- Job: body of a sewer crawler's lamp, with a 512 Hz locating beacon on top.
- Datum: front face; x across, y up, z ahead.
- Light board: 70.2 x 25.2 mm, centred at y = 1, back at z = -12, M2.5 screws at (±12, -7.5). It gives off 7 W.
- Front cover: follows this part's outline; two M2.5 screws at (±12.3, 0.5) reach it from behind.
- Beacon: 10 mm across, 30 long, along z, centred at y = 12, z = -31.5; wire stem 4.4 mm, with an O-ring round it, downward at z = -42. No metal may close round it.
- Foot: flat at y = -17.5, M3 screws at x = ±14.5, z = -24 and -42; 16 mm contact block at z = -33, let in 1 mm; an O-ring in the foot seals on the flat round it.
- Behind: a 5 mm cap with four M3 screws at (±30, 6) and (±26, -9), then a thumb screw's knob from z = -63.5.
- 5 m of water; 130 N down on the crown.
- 150 a year.

Heat, water and a radio coil pull in different directions. Heat wants metal, so the housing is milled from 6061 aluminium bar and hard anodised. The light board lies flat on a 10 mm web, which leads its 7 W to the wet outer walls. Above y = 7, where the trough lies behind it, the web is only 2 mm thick.

The coil wants no closed metal loop, so the beacon lies outside the dry space, in an open trough along the crown. The trough is a dovetail with 3.5 mm corners: 39.8 mm wide on its flat floor, 46.8 at its widest and 42 at the mouth. A plastic cover slides in from behind and the cap shuts it in.

Two pockets make the dry space: 71 x 26 mm and 12 deep in front, 40 x 13.5 mm and 25 deep behind. Each has a step round its rim, which a spigot on the front cover or the cap makes into an O-ring groove, and a 6 mm hole joins them for the wires.

The threads for the foot are 6.2 mm deep in a 7.5 mm floor, so they stay blind and let no water in. Outside, the body is 82 mm wide and 47 long, with round ends.

The part in FreeCAD (millimetres):

```python
"""Lamp housing."""

import math
import FreeCAD as App
import Part
from FreeCAD import Vector

FINE_SEAT_W = 1.3
FINE_SEAT_DEPTH = 0.8
CONTACT_D = 16
CONTACT_SEAT = 1
CONTACT_ROOM = (12, 6.5)
LAMP_PLUG_Z = -42
LAMP_HALF = 41
LAMP_END_R = 17.5
LAMP_CROWN = 22
LAMP_L = 47
LAMP_Z = -9
LAMP_POCKET, LAMP_POCKET_Y, WIRE_POCKET, WIRE_POCKET_Y, WEB_FRONT, WEB_REAR = (71, 26), 1, (40, 13.5), -3.25, -12, -22
BEZEL_SCREWS, LAMP_BOARD_SCREWS = [(12.3, 0.5), (-12.3, 0.5)], [(12, -7.5), (-12, -7.5)]
CAP_SCREWS = [(s * x, y) for s in (1, -1) for x, y in ((30, 6), (26, -9))]
FOOT_SCREWS, LAMP_WIRE_Y = [(x, z) for x in (14.5, -14.5) for z in (-24, -42)], -7
COVER_HALF, COVER_LIP_Y, TROUGH_HALF, TROUGH_FLOOR, TROUGH_FRONT = 21, 17.5, 25, 7, -14
SONDE_STEM_Z = -42
CLEARANCE = {1.6: 1.8, 2: 2.4, 2.5: 2.9, 3: 3.4, 4: 4.5, 5: 5.5, 6: 6.6, 8: 9}  # ISO 273, medium

FORWARD, BACK = Vector(0, 0, 1), Vector(0, 0, -1)
UP, DOWN = Vector(0, 1, 0), Vector(0, -1, 0)


def polar(radius, angle):
    return radius * math.cos(math.radians(angle)), radius * math.sin(math.radians(angle))


def both_sides(half):
    """A symmetric outline from its right half."""
    return [*half, *[(-x, y) for x, y in reversed(half)]]


def slot(size, y, depth, grow=0):
    """A slot sunk from the front, grown all round by so much."""
    width, radius = size[0] + 2 * grow, size[1] / 2 + grow
    x = width / 2 - radius
    low_left, low_right = Vector(-x, y - radius, 0), Vector(x, y - radius, 0)
    top_left, top_right = Vector(-x, y + radius, 0), Vector(x, y + radius, 0)
    wire = Part.Wire([
        Part.LineSegment(low_left, low_right).toShape(),
        Part.Arc(low_right, Vector(width / 2, y, 0), top_right).toShape(),
        Part.LineSegment(top_right, top_left).toShape(),
        Part.Arc(top_left, Vector(-width / 2, y, 0), low_left).toShape(),
    ])
    return Part.Face(wire).extrude(BACK * depth)


def rounded(size, radius, y, depth, grow=0):
    """A rectangle with round corners sunk from the rear, grown all round by so much."""
    width, height = size[0] + 2 * grow, size[1] + 2 * grow
    box = Part.makeBox(width, height, depth, Vector(-width / 2, y - height / 2, -LAMP_L))
    return box.makeFillet(radius + grow, [e for e in box.Edges if e.BoundBox.ZLength > depth / 2])


def holes(places, direction, diameter, depth):
    return [Part.makeCylinder(diameter / 2, depth, Vector(*p), direction) for p in places]


def lamp_outline():
    """Round ends, a flat underside and a crowned top."""
    x, rise = LAMP_HALF - LAMP_END_R, LAMP_CROWN - LAMP_END_R
    dx, y = polar(LAMP_END_R, 90 - 2 * math.degrees(math.atan2(rise, x)))
    low_left, low_right = Vector(-x, -LAMP_END_R, 0), Vector(x, -LAMP_END_R, 0)
    top_left, top_right = Vector(-x - dx, y, 0), Vector(x + dx, y, 0)
    return Part.Face(Part.Wire([
        Part.LineSegment(low_left, low_right).toShape(),
        Part.Arc(low_right, Vector(LAMP_HALF, 0, 0), top_right).toShape(),
        Part.Arc(top_right, Vector(0, LAMP_CROWN, 0), top_left).toShape(),
        Part.Arc(top_left, Vector(-LAMP_HALF, 0, 0), low_left).toShape(),
    ]))


def trough():
    """The dovetail in the lamp's crown."""
    corners = both_sides([(TROUGH_HALF, TROUGH_FLOOR), (COVER_HALF, COVER_LIP_Y), (COVER_HALF, LAMP_CROWN + 1)])
    points = [Vector(x, y, TROUGH_FRONT) for x, y in corners]
    solid = Part.Face(Part.makePolygon([*points, points[0]])).extrude(BACK * LAMP_L)
    floor_edges = [e for e in solid.Edges
                   if e.BoundBox.ZLength > LAMP_L / 2 and abs(e.CenterOfMass.y - TROUGH_FLOOR) < 0.01]
    return solid.makeFillet(3.5, floor_edges)


plug = [(0, -LAMP_END_R, LAMP_PLUG_Z - LAMP_Z)]
cuts = [
    slot(LAMP_POCKET, LAMP_POCKET_Y, -WEB_FRONT),
    slot(LAMP_POCKET, LAMP_POCKET_Y, FINE_SEAT_DEPTH, FINE_SEAT_W - 0.1),
    rounded(WIRE_POCKET, 4.2, WIRE_POCKET_Y, LAMP_L + WEB_REAR),
    rounded(WIRE_POCKET, 4.2, WIRE_POCKET_Y, FINE_SEAT_DEPTH, FINE_SEAT_W - 0.1),
    trough(),
    Part.makeBox(2 * COVER_HALF, LAMP_CROWN, LAMP_L, Vector(-COVER_HALF, COVER_LIP_Y, -LAMP_L)),
    *holes([(0, TROUGH_FLOOR, SONDE_STEM_Z)], DOWN, 4.5, TROUGH_FLOOR),
    *holes([(0, LAMP_WIRE_Y, WEB_FRONT)], BACK, 6, WEB_FRONT - WEB_REAR),
    *holes([(x, y, WEB_FRONT) for x, y in BEZEL_SCREWS], BACK, CLEARANCE[2.5], WEB_FRONT - WEB_REAR),
    *holes([(x, y, WEB_FRONT) for x, y in LAMP_BOARD_SCREWS], BACK, 2.5, 8),
    *holes([(x, y, -LAMP_L) for x, y in CAP_SCREWS], FORWARD, 3, 7.5),
    *holes([(x, -LAMP_END_R, z) for x, z in FOOT_SCREWS], UP, 3, 6.2),
    *holes(plug, UP, CONTACT_D, CONTACT_SEAT),
    *holes(plug, UP, CONTACT_ROOM[0], LAMP_END_R + WIRE_POCKET_Y),
]

housing = lamp_outline().extrude(BACK * LAMP_L)
for tool in cuts:
    housing = housing.cut(tool)

result = housing.removeSplitter()
Part.show(result)
```
